Design the piece that ties a pipette's motor to its piston drive. Positions are from the motor axis.

On top sits a NEMA 8 stepper, 20 mm square, with a Ø15 × 1.5 pilot and four M2 threads at ±8 mm. Underneath, two Ø3.96 guide tubes end 12.5 mm ahead of and behind the axis. M2 tie screws run down through them and clamp the stack. The piston plate's bosses strike the underside around the tubes at full draw; its keeper is then 2.5 mm below. Screw thrust, either way, is 14 N mm / (1.34 mm × 0.235) = 44 N.

A fork sensor, 7.6 mm wide, stands on top, 16 to 22 mm ahead. Its one screw, 2.2 × 6.5 through a 2 mm ear, is 8 mm to the right and 17 mm ahead. A 1.8 × 2.4 mm flag rises into the fork, centred 17.6 mm ahead.

Ribs in the handle face the sides, 25.2 mm apart. We build 3,000 a year.

The frame is a flat plate, 25 × 32 × 2.5 mm, with a tongue 22 mm wide that carries the sensor. It is moulded in glass-filled nylon, so sockets, boss and fence come with the plate, and the glass limits creep under the tie screws.

The motor screws pull 4.5 mm inside the tie screws, which gives 22 N × 4.5 mm = 99 N mm. Beside the Ø15.1 pilot hole only 9.9 mm of width is left: 99 / (9.9 × 2.5² / 6) = 9.6 MPa. The tie screws stand on the centreline and the motor screws 8 mm to either side, so the plate bends across as well. Behind the pilot hole 8.45 mm is left, or 4.35 mm without the tube's socket: 11 N × 8 mm / (4.35 × 2.5² / 6) = 19 MPa. Moist glass-filled nylon bears about 100 MPa, so both are low.

Each tube enters a socket Ø4.1 and 1 mm deep. That places it and leaves 1.5 mm under the tie screw's head. The 25 mm width leaves 0.1 mm to the ribs on each side.

A 2 mm boss underneath gives the sensor's screw 4.5 mm of depth and still clears the keeper by 0.5 mm. With one screw the sensor could turn, so a fence 1.5 mm high holds its far end. The 3 × 3.6 mm slot leaves the flag 0.6 mm all round.

The part in CadQuery (millimetres):

```python
"""Motor frame. The motor axis stands at x = 0, y = -3; +y is ahead, and z = 0 is the plate's underside."""

from math import radians, tan
import cadquery as cq

DRAFT = 0.6  # degrees, on ribs, bosses and pockets
BOSS_D = 4.8
HARD_PILOT_D = 1.9  # in PEI and filled nylon
AXIS_Y = -3
GUIDES = [(0, AXIS_Y - 12.5), (0, AXIS_Y + 12.5)]
FRAME = (25, 32)
FRAME_T = 2.5
MOTOR_PILOT = 15
MOTOR_SCREWS = [(sx * 8, AXIS_Y + sy * 8) for sx in (1, -1) for sy in (1, -1)]  # NEMA 8
GUIDE_SEAT_D = 4.1
FRAME_SEAT = 1
SENSOR_W = 7.6
SENSOR_Y = (13, 19)
SENSOR_SCREW = (8, 14)
SENSOR_BOSS = 2
FLAG_Y = (13.4, 15.8)


def post(start, d, length):
    """A round post or hole that narrows on its way down."""
    end_r = d / 2 - length * tan(radians(DRAFT))
    return cq.Workplane(obj=cq.Solid.makeCone(d / 2, end_r, length, cq.Vector(*start), cq.Vector(0, 0, -1)))


def plate(width, height, radius, y):
    """A plate with rounded corners, centred on x = 0."""
    return (
        cq.Workplane("XY", origin=(0, y, 0))
        .rect(width, height)
        .extrude(FRAME_T)
        .edges("|Z")
        .fillet(radius)
    )


openings = (
    cq.Workplane("XY")
    .pushPoints([(0, AXIS_Y)])
    .circle(MOTOR_PILOT / 2 + 0.05)
    .pushPoints([(0, sum(FLAG_Y) / 2)])
    .rect(3, 3.6)
    .pushPoints(MOTOR_SCREWS + GUIDES)
    .circle(1.1)
    .extrude(FRAME_T)
)
frame = plate(*FRAME, 5, AXIS_Y).union(plate(22, 12.6, 4, SENSOR_SCREW[1])).cut(openings)

# a fence keeps the sensor from turning
fence_at = cq.Workplane("XY", origin=(-SENSOR_W / 2, sum(SENSOR_Y) / 2, FRAME_T))
fence = (
    fence_at.rect(2.4, SENSOR_Y[1] - SENSOR_Y[0] + 2.3)
    .extrude(1.5)
    .cut(fence_at.center(1, 0).rect(2.4, SENSOR_Y[1] - SENSOR_Y[0] + 0.1).extrude(1.5))
)
frame = frame.union(fence)

frame = frame.union(post((*SENSOR_SCREW, 0), BOSS_D, SENSOR_BOSS))
frame = frame.cut(post((*SENSOR_SCREW, FRAME_T), HARD_PILOT_D + 0.05, FRAME_T + SENSOR_BOSS))
frame = frame.cut(cq.Workplane("XY").pushPoints(GUIDES).circle(GUIDE_SEAT_D / 2).extrude(FRAME_SEAT))

result = frame
```
